- Job: close a service opening in a heavy transporter's deck, over a hydraulic cylinder, and carry load like the deck round it.
- The opening is 476 x 400 with corners of R30, in deck plate 30 thick.
- Along the two edges that are 476 apart, a steel ledge 20 wide lies level with the deck's underside. The other edges have none.
- Cargo may press on it with 0.37 N/mm² over the whole face. Nothing may stand above the deck.
- Cylinder fittings end 4 mm below the deck's underside.
- Rain must be kept off the cylinder. A 3 mm sponge strip is available, to be squeezed by a third.
- It is opened for service with a small hoist. 120 a year.

A loose lid that carries cargo is best as thick as the deck, so that it lies on the ledges and ends flush. I flame-cut it from 30 mm S355.

It spans about 454 between the ledges. The load gives 0.37 x 454² / 8 = 9,500 Nmm per millimetre of width, or 64 MPa. It sags by about 0.4 mm, well short of the fittings 4 mm below.

The outline is 472 x 396 with corners of R28. That leaves a gap of 2 all round, which squeezes the 3 mm strip by a third and leaves 18 of bearing on each ledge.

At 44 kg it needs lifting points. Two M12 threads, 280 apart, take eye bolts that come out again afterwards. They are blind, 22 deep, so no water runs through them. The lid's own weight keeps it in place, and no screws are needed.

The part in build123d (millimetres):

```python
"""Hatch. Lies flush in the deck, on the two ledges."""

from build123d import *

def both(*values):
    """Each value, and its opposite."""
    return [sign * v for v in values for sign in (-1, 1)]


DECK_T = 30
HATCH, HATCH_R, HATCH_GAP = (476, 400), 30, 2  # over each cylinder
HATCH_THREADS = [(0, y) for y in both(140)]


def hatch_outline(grow=0):
    with BuildSketch() as sketch:
        RectangleRounded(*[size + 2 * (grow - HATCH_GAP) for size in HATCH], HATCH_R + grow - HATCH_GAP)
    return sketch.sketch


with BuildPart() as hatch:
    extrude(hatch_outline(), DECK_T)
    with Locations(*[(x, y, DECK_T) for x, y in HATCH_THREADS]):
        Hole(12 / 2, 22)

result = hatch.part
```
